An operating lever on a high-voltage cell must stay earthed while it swings, and this piece bridges from the fixed base to the lever's turning hub; 600 are needed a year. Measured from the pivot axis, the base's front face is 31 mm behind, with an M5 screw 60 mm below the axis and a rod slot that comes down to 42 mm below; the hub is 14 mm in diameter and lies between two lever plates 14 mm apart. A fixed 8 mm stop pin runs across parallel to the axis, 14 mm behind it and 43.8 mm below. The lever's inner end passes 54 mm from the axis as it swings from straight down to 135° forwards and up, and the contact has to last 2,000 operations without care.

A sliding contact that looks after itself has to be its own spring, so I cut it from 0.8 mm phosphor bronze, which springs and conducts and doesn't rust. At 12 mm wide it passes between the lever plates with 1 mm on each side.

The way round is tight. The foot lies on the base under its screw. The leaf then turns forwards 50 mm below the axis, under the rod's slot, 1.8 mm clear of the stop pin above it and just inside the lever's end at 54 mm. It comes out 16 mm in front of the axis and slants up to the hub, where a straight tail bears on its front. The tail runs 3 mm past the axis height, so the hub always meets a flat face and never an edge.

It is laser-cut and bent with 3 mm radii. The middle bend, in front of the axis, is made about 3.5° further than the leaf sits. That would put the free tail 3 mm further back, so it presses on the hub with about 1 N once it is screwed down. The last bend turns the other way and is made as drawn, since more of it would lead the tail off the hub.

The model, in build123d:

```python
"""Bonding leaf. Screwed to the base, it bears on the lever's hub and keeps the handle earthed."""

from build123d import *

SIDES = (-1, 1)
CLEAR = {4: 4.5, 5: 5.5, 6: 6.6, 8: 9, 10: 11, 12: 13.5}
PIVOT_Y = -35
BASE_T = 4
LEVER_HUB_D = 14
LEAF_W, LEAF_T, LEAF_SCREW_Z, LEAF_KNEE_Z, LEAF_BOW = 12, 0.8, -60, -50, 16


def rounded(points, radii):
    """A polygon with a radius at each corner; 0 leaves it sharp."""
    if sum(a[0] * b[1] - a[1] * b[0] for a, b in zip(points, [*points[1:], points[0]])) < 0:
        points, radii = points[::-1], radii[::-1]
    with BuildSketch() as outline:
        Polygon(*points, align=None)
        for point, radius in zip(points, radii):
            if radius:
                fillet(outline.vertices().sort_by_distance((*point, 0))[0], radius)
    return outline.sketch


def folded(points, thickness, radius):
    """The section of a sheet whose middle follows the points, with that inside radius at each bend."""
    path = [Vector(*point) for point in points]
    ways = [(b - a).normalized() for a, b in zip(path, path[1:])]
    corners, radii = [], []
    for side in SIDES:
        for point, before, after in list(zip(path, [ways[0], *ways], [*ways, ways[-1]]))[::side]:
            shift = Vector(0, 0, side).cross(before + after) * (thickness / 2 / (1 + before.dot(after)))
            turn = side * before.cross(after).Z
            corners.append((point.X + shift.X, point.Y + shift.Y))
            radii.append(0 if abs(turn) < 1e-9 else radius if turn > 0 else radius + thickness)
    return rounded(corners, radii)


foot, hub = -PIVOT_Y - BASE_T - LEAF_T / 2, -(LEVER_HUB_D + LEAF_T) / 2
with BuildPart() as leaf:
    path = [(foot, LEAF_SCREW_Z - 7), (foot, LEAF_KNEE_Z), (-LEAF_BOW, LEAF_KNEE_Z), (hub, -10), (hub, 3)]
    extrude(Plane.YZ * folded(path, LEAF_T, 3), LEAF_W / 2, both=True)
    with Locations(Location((0, foot, LEAF_SCREW_Z), (90, 0, 0))):
        Hole(CLEAR[5] / 2)

result = leaf.part
```
